A servo motor's front bearing, 40 × 90 × 23, locates the shaft. Its outer ring rests against a shoulder in front; this part holds it from behind.

Measured from the bearing's rear face, z = 0, with z positive toward the front:
- The bearing sticks out of its bracket: the boss round it ends at z = 2.5.
- Three M4 screws come through the boss from the front, on a 98 mm circle at 90°, 210° and 330°. They reach z = −3.
- The outer ring's face runs from 77 to 88 mm diameter. Inside that lies the seal, which must not be touched.
- The rotor's end face turns at z = −5; ahead of it runs a shaft of up to 56 mm diameter.
- Coil insulators surround the place at 55.4 mm radius.
- Thrust on the ring: 980 N rearward.
- The ring must be clamped at every tolerance.
- About 105 °C; 6,000 a year.

The clamp has to bear on the ring and never on the boss. So the plate is 4 mm thick with a recess 2 mm deep: its front face stands at z = 2, 0.5 mm clear of the boss, while the recess floor presses on the ring.

The recess is 90.1 mm across, so the bearing itself centres the plate. The 79 mm bore stays clear of the seal. Outside, 107 mm leaves 2.5 mm beyond the threads and about 2 mm to the insulators. The rear face, at z = −2, is 3 mm from the rotor.

The screws come from the front, so the M4 threads are in the plate. At 1.5 N m each pulls about 1.9 kN, together 5.6 kN against 980 N of thrust.

It is blanked from S355, recessed on a lathe, tapped and zinc plated. Steel keeps the short threads sound.

CAD program (build123d, mm):

```python
"""Bearing retainer. Here z = 0 is the plate's rear face, which lies at z = -2 in the brief; z is positive toward the front in both."""

from math import cos, radians, sin
from build123d import *

FRONT_BEARING = (40, 90, 23)
RETAINER_D, RETAINER_BORE, RETAINER_T, RETAINER_CIRCLE = 107, 79, 4, 98
RETAINER_PILOT, RETAINER_PLAY = 2, 0.1  # its recess centres it on the bearing
RETAINER_ANGLES = (90, 210, 330)


def polar(r, angle):
    return r * cos(radians(angle)), r * sin(radians(angle))


def outline(points, plane=Plane.XY):
    """A closed outline through (u, v), or (u, v, corner radius)."""
    area = sum(a[0] * b[1] - a[1] * b[0] for a, b in zip(points, points[1:] + points[:1]))
    with BuildSketch(plane) as sketch:
        Polygon(*[p[:2] for p in (points if area > 0 else points[::-1])], align=None)
        for radius in {p[2] for p in points if len(p) > 2}:
            fillet([sketch.vertices().sort_by_distance((*p[:2], 0))[0] for p in points if p[2:] == (radius,)], radius)
    return sketch.sketch


def half_section(points):
    """A section through (radius, z), to revolve about Z."""
    return outline(points, Plane.XZ)


def disc(d, z, places=((0, 0),)):
    with BuildSketch(Plane.XY.offset(z)) as sketch:
        with Locations(*places):
            Circle(d / 2)
    return sketch.sketch


RETAINER_SCREWS = [polar(RETAINER_CIRCLE / 2, a) for a in RETAINER_ANGLES]
FRONT_SEAT_R = FRONT_BEARING[1] / 2
RETAINER_SEAT_R = FRONT_SEAT_R + RETAINER_PLAY / 2
RETAINER_SEAT = [(RETAINER_SEAT_R + 0.3, RETAINER_T), (RETAINER_SEAT_R, RETAINER_T - 0.3), (RETAINER_SEAT_R, RETAINER_T - RETAINER_PILOT), (RETAINER_BORE / 2, RETAINER_T - RETAINER_PILOT)]

with BuildPart() as retainer:
    revolve(half_section([(RETAINER_BORE / 2, 0), (RETAINER_D / 2, 0), (RETAINER_D / 2, RETAINER_T), *RETAINER_SEAT]), Axis.Z)
    extrude(disc(4, 0, RETAINER_SCREWS), RETAINER_T, mode=Mode.SUBTRACT)

result = retainer.part
```
